The eye joins the piston rod of a small hydraulic lifting cylinder to a fork on a mower. 6,000 are needed a year.

Datum: the rod's end face, z outward along its axis.
- Rod: 20 mm, with a flat end face from 12 to 19 mm diameter and a tapped hole M12 x 1.75 with 20 mm of thread.
- Pin: 14 mm clevis pin, square to the axis at z = 26, free to turn.
- Fork: 15 mm between its cheeks, with a 20 mm radius free round the pin.
- Load along the axis: 12.6 kN push and 9.4 kN pull, both rare peaks.
- Outdoors, with mud and hosing. It must not work loose.

Push and pull take different ways, so I give each its own face. A 23.5 mm collar carries the push on the rod's end: 12.6 kN over 170 mm² is 74 MPa. An M12 stud 17 mm long carries the pull, and its 9.6 mm relief sees 9.4 kN/72 mm² = 130 MPa. C45 takes both.

Turned from bar, a 30 mm ring on a 12 mm stud would be mostly chips. I drop forge it, parted through the middle of the ring's width, with 7° of draft and 1 mm of stock on the ring's faces. The neck blends from round to flat and keeps about 212 mm² at its thinnest, or 59 MPa in push.

The ring's faces are then milled to 14 mm and the hole reamed to 14.2 mm. Chamfers to 15.6 mm help the pin in, and leave 12.6 mm of width to bear it: 71 MPa. Thread locker holds the stud, and paint keeps rust off.

The fork's cheeks may reach the full 20 mm from the pin. With its faces milled only round the ring, to 16 mm from the pin, the eye wouldn't fit: at 19 mm the neck is forged 16 mm thick, and the gap is 15 mm. So I mill the two faces out to 20.5 mm from the pin. That takes the neck down to 14 mm there, stops 0.5 mm short of the collar and leaves the thinnest section at 212 mm².

The part in build123d (millimetres):

```python
"""Rod eye."""

import math
from build123d import *

PIN_HOLE, PIN_CHAMFER = 14.2, 15.6  # for the host's 14 mm clevis pins
EYE_NECK = 26  # rod's end to the pin
EYE_FACE_R = 20.5  # the milled faces pass the fork's cheeks, which reach 20 from the pin, and stop short of the collar
ROD_THREAD = 12
STUD_L, STUD_RELIEF = 17, (9.6, -3, 3)
EYE_D, EYE_W, EYE_COLLAR_D, EYE_COLLAR_H, EYE_STOCK, FORGE_DRAFT = 30, 14, 23.5, 4, 1, 7
EYE_STUD = [(ROD_THREAD - 2.4, -STUD_L), (ROD_THREAD, 1.2 - STUD_L), (ROD_THREAD, 0), (EYE_COLLAR_D - 1.6, 0), (EYE_COLLAR_D, 0.8), (EYE_COLLAR_D, EYE_COLLAR_H + 2)]


def half_section(outline, plane=Plane.XZ):
    """The face between an outline's points, to revolve about the plane's upright axis."""
    with BuildSketch(plane) as section:
        Polygon(*[(p[0] / 2, p[1]) for p in outline], align=None)
        for d, z, r in (p for p in outline if len(p) == 3):
            fillet(section.vertices().sort_by_distance((d / 2, z, 0))[0], r)
    return section.sketch.faces()[0] if plane is Plane.XY else section.sketch


def groove(root, start, width, to=80):
    """Cuts a square groove round z, from its root out to the diameter given."""
    corners = [(root, start), (to, start), (to, start + width), (root, start + width)]
    revolve(half_section(corners), axis=Axis.Z, mode=Mode.SUBTRACT)


def facing(origin, way):
    return Plane(origin=origin, z_dir=way).location


def eye_forging():
    """Ring, neck, collar and stud as forged, parted at x = 0; z runs from the rod's end."""
    lean, half = math.tan(math.radians(FORGE_DRAFT)), EYE_W / 2 + EYE_STOCK
    stud, collar = ROD_THREAD + 2 * EYE_STOCK + 1, EYE_COLLAR_D + 2 * EYE_STOCK
    with BuildPart() as forging:
        rim = EYE_D - 2 * half * lean
        revolve(half_section([(0, -half), (rim, -half, 4), (EYE_D, 0), (rim, half, 4), (0, half)], Plane(origin=(0, 0, EYE_NECK), x_dir=(0, 0, 1), z_dir=(0, 1, 0))),
                axis=Axis((0, 0, EYE_NECK), (1, 0, 0)))
        revolve(half_section([(0, -STUD_L - 2), (stud, -STUD_L - 1, 1.5), (stud, -2, 2), (collar, -1, 1.5), (collar, EYE_COLLAR_H - 0.5, 1.5), (18, EYE_COLLAR_H + 1), (0, EYE_COLLAR_H + 1)]),
                axis=Axis.Z)
        for z, thick, wide in ((EYE_COLLAR_H - 1, 21, 21.5), (EYE_COLLAR_H + 3, 16, 20), (EYE_COLLAR_H + 8, 13.5, 20), (EYE_NECK - 8, 12.5, 24)):
            with BuildSketch(Plane.XY.offset(z)):
                Ellipse(thick / 2, wide / 2)
        loft()
    return forging.part


with BuildPart() as eye:
    add(eye_forging())
    revolve(half_section([(0, -STUD_L), *EYE_STUD, (40, EYE_STUD[-1][1]), (40, -STUD_L - 5), (0, -STUD_L - 5)]), axis=Axis.Z, mode=Mode.SUBTRACT)
    groove(*STUD_RELIEF)
    with Locations(*[facing((side * EYE_W / 2, 0, EYE_NECK), (side, 0, 0)) for side in (1, -1)]):
        Cylinder(EYE_FACE_R, 5, align=(Align.CENTER, Align.CENTER, Align.MIN), mode=Mode.SUBTRACT)
    with Locations(facing((0, 0, EYE_NECK), (1, 0, 0))):
        Hole(PIN_HOLE / 2, EYE_W)
    with Locations(*[facing((side * EYE_W / 2, 0, EYE_NECK), (side, 0, 0)) for side in (1, -1)]):
        Cone(0, PIN_CHAMFER / 2, PIN_CHAMFER / 2, align=(Align.CENTER, Align.CENTER, Align.MAX), mode=Mode.SUBTRACT)

result = eye.part
```
